Under the base plate of a coupler head, two ribs reach down to the pins that hold the head on a grab. Heights are from the pins' axes.

The pins are 34.75 mm in diameter, to run in 35 mm bores, and 264 mm apart. The head's base plate has its underside at +48; it is 372 mm long. The cradle's floor is at −31.3. Six hexagon screw heads, 28 mm over corners, stand on it up to −17.9, in two rows 58 mm from the centreline, at the middle and 65 mm to each side of it. A rib's inner face is 31 mm from the centreline, and spacers will fill the room out to the cradle's cheeks at 78.5 mm.

Each pin can load a rib with 30 kN up or down. The head can be bored as a whole. Quantity: 400 a year.

The rib is 19 mm S355 plate, 360 mm long, welded on edge under the base plate. It spans 31 to 50 mm from the centreline, so the screw heads, which begin at 44 mm, would be in its way.

Its foot is at −29, 2.3 mm above the cradle's floor. That leaves 11.5 mm under each bore, where a hanging grab pulls: 30,000 / (2 × 11.5 × 19) = 69 N/mm² in shear, without help from the spacers.

An arch in the foot, 180 mm long, rises to −9. It passes 8.9 mm over the screw heads and 11 mm beyond the outermost ones, and still leaves 57 mm of depth in the middle. The lower outer corners have a 24 mm radius.

The outline is laser cut and the bores are roughed. They get their final 35 mm after the head is welded, in one pass with the spacers, so the pins slide through in line.

The model, in CadQuery:

```python
"""Head rib. The pins lie on x."""

import cadquery as cq

T19 = 19.05
LEAD_IN = 1.0  # chamfer at the bores' mouths
CRADLE_PIN_D, CRADLE_PIN_Y, CRADLE_PIN_Z = 35, 132, 603
HEAD_Z = 651
RIB_LENGTH = 360
RIB_FOOT = 29
RIB_CORNER = 24
RIB_ARCH_LENGTH, RIB_ARCH_RISE = 180, 20  # clears the cradle's screws
CRADLE_PIN_PLACES = [(s * CRADLE_PIN_Y, 0) for s in (-1, 1)]

rib_top = HEAD_Z - CRADLE_PIN_Z

arch = (
    cq.Workplane("XY")
    .moveTo(0, -RIB_FOOT)
    .rect(RIB_ARCH_LENGTH, 2 * RIB_ARCH_RISE)
    .extrude(T19)
    .edges("|Z")
    .fillet(10)
)

result = (
    cq.Workplane("XY")
    .moveTo(0, (rib_top - RIB_FOOT) / 2)
    .rect(RIB_LENGTH, RIB_FOOT + rib_top)
    .pushPoints(CRADLE_PIN_PLACES)
    .circle(CRADLE_PIN_D / 2)
    .extrude(T19)
    .edges("%CIRCLE")
    .chamfer(LEAD_IN)
    .edges("|Z and <Y")
    .fillet(RIB_CORNER)
    .cut(arch)
)
```
